A hexagonal steel shaft, 5 mm across flats, needs a round running surface in a toy's gearbox. Your part presses onto it and turns with it at up to 37 rpm.

Positions along the shaft, in mm from its middle. The plastic housing has a bearing bore of 8.7 mm from x = -5.5 toward -x, with a thrust face at its mouth. The output gear, bore 8.65, sits from x = -3.8 to 1.2 and turns on your part when the clutch slips. The clutch disc, bore 8.6, slides between x = 1.8 and 9.2. A spring pushes the gear toward -x with 22 N, and your part must stop it. Another hub is pressed on from the +x end until it meets yours, which must happen at x = 9.2 because that sets the spring's length.

The gear's teeth add 42 N sideways in the worst case. It is greased once. Volume is 200,000 a year.

One acetal moulding serves as bearing, gear seat and distance piece. Acetal slides well with a single greasing.

A 12 mm collar, 1.5 mm wide, fills x = -5.3 to -3.8. The gear rests against one side of it, and the other has 0.2 mm of play to the housing's thrust face. On the housing side an 8.5 mm journal is 4.8 mm long; even if it took all 42 N, the pressure would be 42 / (8.5 x 4.8) = 1 MPa. On the other side the 8.5 mm seat runs 13 mm to x = 9.2, where the next hub stops.

The mould parts on the collar, so neither running surface has a parting line. Both taper by 0.6° away from it.

The hexagon bore is 0.08 mm tight and without draft over its last 7 mm. The rest opens toward the entry, so the sleeve starts easily on the shaft and is in line before it grips.

The model, in FreeCAD:

```python
"""Shaft sleeve. Journal on one side of its collar; on the other, the seat of the output gear and the clutch disc.

z runs along the shaft toward +x; z = 0 is the collar's middle, at x = -4.55.
"""

import FreeCAD as App
import Part
from FreeCAD import Vector
from math import cos, pi, radians, sin, tan

RIB_DRAFT = 0.6
OUTPUT_X = -3.8
OUTPUT_W = 5
CLUTCH_T = 1.8
CLUTCH_SPRING_L = 11
SHAFT_AF = 5
SHAFT_PRESS, SHAFT_GRIP = 0.08, 7  # the bore is so much tight, over so long
SLEEVE_D = 8.5
SLEEVE_END = 4.8
COLLAR_D = 12
COLLAR_T = 1.5
CLUTCH_X = OUTPUT_X + OUTPUT_W
COLLAR_X = [OUTPUT_X - COLLAR_T / 2, CLUTCH_X + CLUTCH_T + CLUTCH_SPRING_L + COLLAR_T / 2]
SLEEVE_SEAT_L = COLLAR_X[1] - COLLAR_X[0] - COLLAR_T - SLEEVE_END  # the next hub butts on its end, which sets the spring's length


def slope(angle):
    return tan(radians(angle))


def rod(start, end, diameter, draft):
    """A round boss or hole of that diameter at its start, which widens by the draft."""
    way = end - start
    return Part.makeCone(diameter / 2, diameter / 2 + way.Length * slope(draft), way.Length, start, way)


def lead_in(diameter, z, way, depth=0.3):
    """The chamfer at a bore's mouth; way points into the piece."""
    return Part.makeCone(diameter / 2 + depth, diameter / 2 - depth, 2 * depth, Vector(0, 0, z), Vector(0, 0, way))


def hexagon(across_flats, z):
    """The bore's section at that height, with a corner on +y."""
    radius = across_flats / 2 / cos(pi / 6)
    corners = [Vector(radius * cos(radians(a)), radius * sin(radians(a)), z) for a in range(90, 450, 60)]
    return Part.makePolygon(corners + corners[:1])


def shaft_seat(start, end):
    """A hub's hexagon bore, entered from start: tight and without draft over its last stretch."""
    tight = end - SHAFT_GRIP
    across_flats = SHAFT_AF - SHAFT_PRESS
    section = hexagon(across_flats, tight)
    mouth = hexagon(across_flats + 2 * (tight - start) * slope(RIB_DRAFT), start)
    grip = Part.Face(section).extrude(Vector(0, 0, end - tight))
    drafted = Part.makeLoft([mouth, section], True, True)
    return grip.multiFuse([drafted, lead_in(SHAFT_AF, start, 1, 0.6)])


def collared(collar, lower, upper):
    """A collar with a drafted stub on each side, each given as (diameter, length)."""
    part = Part.makeCylinder(collar / 2, COLLAR_T, Vector(0, 0, -COLLAR_T / 2))
    ends = []
    for way, (diameter, length) in ((-1, lower), (1, upper)):
        end = way * (COLLAR_T / 2 + length)
        part = part.fuse(rod(Vector(0, 0, way * COLLAR_T / 2), Vector(0, 0, end), diameter, -RIB_DRAFT))
        ends.append(end)
    part = part.removeSplitter()
    rims = [e for e in part.Edges if any(abs(e.CenterOfMass.z - end) < 1e-4 for end in ends)]
    return part.makeChamfer(0.3, rims)


sleeve = collared(COLLAR_D, (SLEEVE_D, SLEEVE_END), (SLEEVE_D, SLEEVE_SEAT_L))
sleeve = sleeve.cut(shaft_seat(-COLLAR_T / 2 - SLEEVE_END, COLLAR_T / 2 + SLEEVE_SEAT_L))

result = sleeve
Part.show(result)
```
